- Foot of a floor-mounted welding robot: carries the slewing turret and houses its cable coil (110 mm radius). 400 a year; dusty weld shop.
- Datum: slewing axis at floor level; x forward, z up; mm.
- Floor: four M16 anchors on a 260 square; 10 mm dowels at x −100, y ±140.
- Reducer: 150 spigot, face z 100; six M12 from below on a 118 circle; grease way at (−51, 30). Its turning flange is 222 across.
- Turret: underside z 150. Its 22 mm buffered peg hangs to z 100 at radius 123, and stops at ±172° from front. Gauge pin, 6 mm, at x 156.
- Guide tube from below: 45 hole, face z 82, three M4 on a 57 circle.
- Connector plate, 282 × 116: face x −283, centre z 68; M5 at y 0, ±130, z 17 and 119.
- Bottom lid: 260 across, M5 on a 244 circle.
- Harness clip: M5 at (−50, −86), z 54. Earth screws: M5 inside, M6 outside.
- Loads: 975 N m drive peak; 33 kN stop blow.

The stop blow rules the material. 33 kN at 123 mm is 4.1 kN m, or 5.5 kN sideways at each anchor, and the rib that takes it must not crack. I choose ductile iron, sand cast, because one cored casting can join foot, drum and cable box.

Walls are about 9 mm and the foot 20 mm. An 18 mm deck carries the reducer; in the ring round it, where the stop rib stands, 10 mm of iron separates the well from the cable room. The cores find support and a way out through the 226 mm floor opening and the 244 × 88 mm rear window.

The stop is a low rib behind the reducer, joined to the drum wall. Its flanks are bored to the buffer's 22 mm, so that the peg meets a fitting hollow; about 12 mm of iron remains between them.

The drum ends at z 147, 3 mm under the turret. The sole is relieved by 5 mm at the rear. Most machined faces get 3 mm of stock.

CAD program (CadQuery, mm):

```python
"""Base."""

import math
import cadquery as cq

J1_STOPS = (-170 - 2, 170 + 2)  # range and overrun
J1_STOP_RADIUS, J1_BUFFER = 123, 22
J1_PEG_UNDER = 100
J1_RIB_TOP = 114
J1_RIB_HALF = 11
ZERO_GAUGE = 6
J1_ZERO_X = 156
STOCK = 3  # left on cast faces that are machined
DRAFT = 1
LEAD_IN = 0.5
PITCH = {4: 0.7, 5: 0.8, 6: 1}
CLEAR = {12: 13.5, 16: 18}
RUN_OUT = 3  # pitches of drilled hole under a thread
PORT, PORT_PITCH, PORT_THREAD = 10, 1, 8  # grease ports, DIN 906 M10 x 1
REDUCER_OUTPUT, REDUCER_BODY, REDUCER_BOLT_CIRCLE, REDUCER_PORT = 150, 182, 118, (-51, 30)
FOOT_HALF, FOOT_REAR, FOOT_THICK, FOOT_HEEL, FOOT_RELIEF, FOOT_NOTCH = 152, -228, 20, -175, 5, 80
ANCHOR_SQUARE, ANCHOR_SEAT, EARTH_SCREW = 260, 19.5, (-180, -134)
FOOT_DOWELS, ZERO_PAD = [(-100, y) for y in (-140, 140)], (164, 40, 137)  # the pad's front, width and underside
DRUM_RADIUS, DRUM_TOP, BASE_WALL = 149, 147, 9
BOX_REAR, BOX_FRONT, BOX_HALF, BOX_TOP, TUNNEL_HALF = -283, -215, 149, 131, 112
DECK_UNDER, DECK_TOP, BASE_CLIP_ANGLE = 82, 100, 240
BASE_CLIP_RADIUS, BASE_CLIP_Z = 99, 54  # from it the harness lies in a greased coil over the floor plate, which takes up J1
WINDOW, WINDOW_Z = (244, 88, 8), 68
POWER_SOCKET_Y, POWER_SOCKET_LENGTH = -100, 93  # heavy-duty size 16 B
INLET_SCREWS = 32
FLOOR_OPENING = 226
FLOOR_PLATE = 260
FLOOR_CIRCLE = 244
FLOOR_RECESS = 6
TUBE_OUTSIDE = 45
TUBE_CIRCLE = 57
EARTH_STUD = (-57, -33)


def level(z):
    return cq.Workplane("XY", origin=(0, 0, z))


def polar(radius, angle):
    return radius * math.cos(math.radians(angle)), radius * math.sin(math.radians(angle))


BASE_CLIP = polar(BASE_CLIP_RADIUS, BASE_CLIP_ANGLE)


def tangents(circles):
    """The straight stretches of a taut line round the circles: (start, end)."""
    lines = []
    for (u0, v0, r0), (u1, v1, r1) in zip(circles, circles[1:] + circles[:1]):
        angle = math.atan2(v1 - v0, u1 - u0) + math.asin((r0 - r1) / math.hypot(u1 - u0, v1 - v0))
        u, v = math.sin(angle), -math.cos(angle)
        lines.append(((u0 + u * r0, v0 + v * r0), (u1 + u * r1, v1 + v * r1)))
    return lines


def outline(z, circles, grow=0):
    """A taut line round the circles, at height z."""
    lines = tangents([(u, v, r + grow) for u, v, r in circles])
    path = level(z).moveTo(*lines[0][0])
    for (_, end), (following, _) in zip(lines, lines[1:] + lines[:1]):
        path = path.lineTo(*end).tangentArcPoint(following, relative=False)
    return path.close()


def oblong(u0, u1, v0, v1, radius):
    return [(u1 - radius, v0 + radius, radius), (u1 - radius, v1 - radius, radius), (u0 + radius, v1 - radius, radius), (u0 + radius, v0 + radius, radius)]


def turned(profile):
    """A body of revolution about z from (diameter, z) corners."""
    return cq.Workplane("XZ").polyline([(d / 2, z) for d, z in profile]).close().revolve(360, (0, 0, 0), (0, 1, 0))


def block(x0, x1, y0, y1, z0, z1, radius):
    box = cq.Workplane("XY", origin=(x0, y0, z0)).box(x1 - x0, y1 - y0, z1 - z0, centered=False)
    return box.edges().fillet(radius)


def threads(spots, size, depth):
    """Threaded holes at the spots, with the drilled hole under each thread."""
    thread = spots.circle(size / 2).extrude(depth)
    core = spots.circle((size - PITCH[size]) / 2).extrude(depth + RUN_OUT * PITCH[size])
    return thread.union(core)


def base_skin():
    flank = [(-70, TUNNEL_HALF + 7, 10), (-107, TUNNEL_HALF + 25, -25), (BOX_FRONT + 10, TUNNEL_HALF + 10, -9), *oblong(BOX_REAR - STOCK - 1, BOX_FRONT, -BOX_HALF, BOX_HALF, 9)[1:3]]
    box = [*flank, *((x, -y, radius) for x, y, radius in flank[::-1])]
    foot = oblong(FOOT_REAR, FOOT_HALF + 1, -FOOT_HALF - 1, FOOT_HALF + 1, 10)
    front, width, under = ZERO_PAD
    drum = (
        cq.Workplane(cq.Plane((0, 0, -STOCK), (-1, 0, 0), (0, 0, 1)))
        .circle(DRUM_RADIUS)
        .extrude(DRUM_TOP + 2 * STOCK, taper=DRAFT)
    )
    return (
        drum.union(outline(-STOCK, foot, 20).extrude(FOOT_THICK + STOCK))
        .edges()
        .filter(lambda e: abs(e.Center().z - FOOT_THICK) < 0.01 and e.Length() > 5 * DRUM_RADIUS)
        .fillet(6)
        .intersect(outline(-STOCK, foot, -2.5).extrude(DRUM_TOP + 2 * STOCK))
        .union(outline(-STOCK, box).extrude(BOX_TOP + STOCK, taper=DRAFT).faces(">Z").edges().fillet(5))
        .union(outline(-STOCK, foot).extrude(FOOT_THICK + STOCK, taper=2 * DRAFT).faces(">Z").edges().fillet(1.5))
        .union(outline(under, oblong(DRUM_RADIUS - 10, front, -width / 2, width / 2, 3)).extrude(DRUM_TOP + STOCK - under, taper=2 * DRAFT))
    )


def base_room():
    """The cable room under the deck, the tunnel and the connector box"""
    low, high = FOOT_RELIEF + BASE_WALL, BOX_TOP - BASE_WALL + 1
    length, width, radius = WINDOW
    window = (
        cq.Workplane("YZ", origin=(BOX_REAR - 10, 0, WINDOW_Z))
        .rect(length, width)
        .extrude(30)
        .edges("|X")
        .fillet(radius)
    )
    return (
        level(low + 3)
        .circle(DRUM_RADIUS - BASE_WALL - 1)
        .extrude(DECK_UNDER + 2 - low - 3)
        .edges("%CIRCLE")
        .fillet(6)
        .union(block(BOX_REAR + 11, BOX_FRONT - BASE_WALL - 1, BASE_WALL + 1 - BOX_HALF, BOX_HALF - BASE_WALL - 1, low, high, 5))
        .union(block(BOX_REAR + 20, -DRUM_RADIUS, BASE_WALL - TUNNEL_HALF, TUNNEL_HALF - BASE_WALL, low, high, 5))
        .union(block(BOX_REAR + 30, -70, BASE_WALL + 1 - TUNNEL_HALF, TUNNEL_HALF - BASE_WALL - 1, low + 4, DECK_UNDER + 1, 5))
        .union(turned([(0, -STOCK), (FLOOR_OPENING, -STOCK), (FLOOR_OPENING, low - 1), (FLOOR_OPENING + 10, low + 4), (0, low + 4)]))
        .union(window)
        .cut(turned([(0, DECK_UNDER - STOCK), (144, DECK_UNDER - STOCK), (160, DECK_UNDER + 4), (0, DECK_UNDER + 4)]))
        .cut(cq.Solid.makeCone(8, 10, 36, cq.Vector(*BASE_CLIP, BASE_CLIP_Z - 2), cq.Vector(0, 0, 1)))
    )


def base_well():
    """The well for the J1 reducer, with the cored hole for the guide tube and the J1 stop rib"""
    well, floor = 2 * (DRUM_RADIUS - BASE_WALL - 2), DECK_TOP - 6
    rib = outline(floor, oblong(-DRUM_RADIUS, -REDUCER_BODY / 2 - 5, -J1_RIB_HALF, J1_RIB_HALF, 3)).extrude(J1_RIB_TOP - floor, taper=DRAFT)
    return turned([(0, DECK_UNDER - 4), (34, DECK_UNDER - 4), (38, DECK_TOP + STOCK), (140, DECK_TOP + STOCK), (144, DECK_TOP + 2 * STOCK), (164, DECK_TOP + 2 * STOCK),
                   (180, floor), (well - 14, floor), (well - 4, floor + 5), (well, DRUM_TOP + 10), (0, DRUM_TOP + 10)]).cut(rib)


base = base_skin().cut(base_room()).cut(base_well())

# sole, heel and lever notches
base = (
    base.cut(level(0).center(-68, 0).rect(450, 310).extrude(-STOCK))
    .cut(level(0).center(FOOT_HEEL - 80, 0).rect(160, 368).extrude(FOOT_RELIEF).edges("|Z").fillet(32))
    .cut(
        level(0)
        .pushPoints([(0, -FOOT_HALF - 12), (0, FOOT_HALF + 12)])
        .rect(FOOT_NOTCH, 48)
        .extrude(FOOT_RELIEF)
        .edges("|Z")
        .fillet(11)
    )
)

# floor plate recess, deck underside and clip boss
base = (
    base.cut(level(0).circle(FLOOR_PLATE / 2 + 1).extrude(FLOOR_RECESS))
    .cut(level(DECK_UNDER).circle(78).extrude(-STOCK))
    .cut(level(BASE_CLIP_Z).pushPoints([BASE_CLIP]).circle(11).extrude(-STOCK))
)

# carrier holes, grease port and threads from below
port = level(DECK_UNDER).pushPoints([REDUCER_PORT])
base = (
    base.cut(level(DECK_UNDER).polarArray(REDUCER_BOLT_CIRCLE / 2, 0, 360, 6).circle(CLEAR[12] / 2).extrude(22))
    .cut(threads(level(DECK_UNDER).polarArray(TUBE_CIRCLE / 2, 0, 360, 3), 4, 10))
    .cut(port.circle(PORT / 2).extrude(PORT_THREAD + 3))
    .cut(port.circle((PORT - PORT_PITCH) / 2).extrude(DECK_TOP - DECK_UNDER + 1))
    .cut(threads(level(BASE_CLIP_Z).pushPoints([BASE_CLIP]), 5, 10))
    .cut(threads(level(DECK_UNDER).pushPoints([EARTH_STUD]), 5, 10))
    .cut(threads(level(FLOOR_RECESS).polarArray(FLOOR_CIRCLE / 2, 45, 360, 4), 5, 13))
)

# rim, zero pad and zero hole
zero = level(DRUM_TOP).pushPoints([(J1_ZERO_X, 0)])
base = (
    base.cut(level(DRUM_TOP).circle(DRUM_RADIUS + 1).extrude(STOCK))
    .cut(zero.circle(24).extrude(STOCK))
    .cut(zero.circle(ZERO_GAUGE / 2).extrude(-(DRUM_TOP - ZERO_PAD[2] + 1)))
)

# stop faces
base = base.cut(
    level(J1_PEG_UNDER - 2)
    .pushPoints([polar(J1_STOP_RADIUS, a) for a in J1_STOPS])
    .circle(J1_BUFFER / 2)
    .extrude(J1_RIB_TOP + STOCK - J1_PEG_UNDER + 2)
)

# deck, carrier seat and tube seat
seat = DECK_TOP + STOCK
base = (
    base.cut(level(seat).circle(86).extrude(STOCK))
    .cut(turned([(0, seat), (REDUCER_OUTPUT + 2 * LEAD_IN, seat), (REDUCER_OUTPUT, seat - LEAD_IN), (REDUCER_OUTPUT, DECK_TOP), (0, DECK_TOP)]))
    .cut(turned([(0, DECK_UNDER), (TUBE_OUTSIDE + 2 * LEAD_IN, DECK_UNDER), (TUBE_OUTSIDE, DECK_UNDER + LEAD_IN), (TUBE_OUTSIDE, DECK_UNDER + 22), (0, DECK_UNDER + 22)]))
)

# anchors, dowels and earth screw in the foot
base = (
    base.cut(level(ANCHOR_SEAT).rarray(ANCHOR_SQUARE, ANCHOR_SQUARE, 2, 2).circle(16).extrude(2))
    .cut(level(0).rarray(ANCHOR_SQUARE, ANCHOR_SQUARE, 2, 2).circle(CLEAR[16] / 2).extrude(FOOT_THICK + 1))
    .cut(level(0).pushPoints(FOOT_DOWELS).circle(5).extrude(FOOT_THICK + 1))
    .cut(level(ANCHOR_SEAT).pushPoints([EARTH_SCREW]).circle(8).extrude(2))
    .cut(threads(level(FOOT_RELIEF).pushPoints([EARTH_SCREW]), 6, 18))
)

# rear face, plate threads and screw reliefs
rear = cq.Workplane("YZ", origin=(BOX_REAR, 0, WINDOW_Z))
base = (
    base.cut(rear.rect(304, 140).extrude(-STOCK - 1))
    .cut(threads(rear.rarray(130, 102, 3, 2), 5, 13))
    .cut(
        cq.Workplane("YZ", origin=(BOX_REAR, POWER_SOCKET_Y, WINDOW_Z))
        .rarray(INLET_SCREWS, POWER_SOCKET_LENGTH + 10, 2, 2)
        .circle(3)
        .extrude(3)
    )
)

result = base
```
